Two folding blades are held between a hub and this plate, which closes the stack on the side away from the motor. The datum is the rotor's axis and the plate's inner face.

The hub's central boss, 42 across, rests against that face. Four M4 screws on a 31 mm circle pass through plate and boss, at 45 degrees to the line of the pivots, and the hub's 10 mm bore continues through. The blades pivot 42 mm either side of the axis on steel bushes 9.97 across, which stand 3 mm past the inner face and have an M6 thread in the end. A 28 mm washer lies against the plate round each bush.

At full speed each blade pulls outward with 3.0 kN, half of it on the plate. It also flaps with 30 N·m, which presses the washer's inner edge on the plate with 1.2 kN, 29 mm from the axis. The yearly need is 600, in all weathers.

The plate is the second support of both bushes, so they work in double shear. For that, each bush enters a 10 mm blind bore 3 deep. Less the bore's lead-in and the bush's chamfer, 2 mm bears the load: 1,500 / (10 × 2) = 75 MPa. The M6 screw passes through a 6.6 hole in the remaining 2 mm and only holds the plate down.

Flapping sets the thickness. 1.2 kN acts 8 mm outside the boss, on a neck 22 wide and 5 thick: 9.6 N·m / 92 mm³ = 105 MPa. At 3 mm it would be 290 MPa, too much for a load that returns with every flight. I take 5 mm of 7075-T6.

The outline is a 46 mm disc, two necks and a 30 mm eye round each pivot, joined by 5 mm fillets. It is milled from plate, with bores and outline in one setting, because the 84 mm between pivots must match the hub.

The part in build123d (millimetres):

```python
"""Propeller plate."""

import math
from build123d import *

PIVOT_R = 42
CLEAR = {2.5: 2.9, 3: 3.4, 4: 4.5, 5: 5.5, 6: 6.6}
LEAD_IN = 0.5
SPIGOT_D, PROP_CIRCLE = 10, 31  # propeller seat: 4 x M4 on 31 round a spigot of 10
TOP_T = 5
ROOT_D = 30
BUSH_D = 10
BUSH_SEAT = 3
HIGH = (Align.CENTER, Align.CENTER, Align.MAX)
Z = Vector(0, 0, 1)


def polar(r, count, start=0):
    return [(r * math.cos(a), r * math.sin(a)) for a in (math.radians(start + 360 * k / count) for k in range(count))]


def facing(normal, points):
    """Places whose z points out of the work."""
    return [Location(Plane(origin=p, z_dir=normal)) for p in points]


def above(points, z):
    return [Pos(x, y, z) for x, y in points]


def below(points, z):
    return facing(-Z, [(x, y, z) for x, y in points])


def holes(places, d, depth):
    with Locations(*places):
        Cylinder(d / 2, depth, align=HIGH, mode=Mode.SUBTRACT)


def lead_ins(places, d):
    with Locations(*places):
        Cone(d / 2, d / 2 + LEAD_IN, LEAD_IN, align=HIGH, mode=Mode.SUBTRACT)


PROP_SCREWS = polar(PROP_CIRCLE / 2, 4, 45)
PIVOTS = [(0, PIVOT_R), (0, -PIVOT_R)]


def clamp_outline():
    with BuildSketch() as s:
        Circle(23)
        Rectangle(ROOT_D - 8, 2 * PIVOT_R)
        with Locations(*PIVOTS):
            Circle(ROOT_D / 2)
        fillet([v for v in s.vertices() if abs(abs(v.X) - ROOT_D / 2 + 4) < 0.01], 5)
    return s.sketch


with BuildPart() as p:
    extrude(clamp_outline(), TOP_T)
    Hole(SPIGOT_D / 2)
    holes(above(PROP_SCREWS, TOP_T), CLEAR[4], TOP_T)
    holes(above(PIVOTS, TOP_T), CLEAR[6], TOP_T)
    holes(below(PIVOTS, 0), BUSH_D, BUSH_SEAT)
    lead_ins(below(PIVOTS, 0), BUSH_D)

result = p.part
```
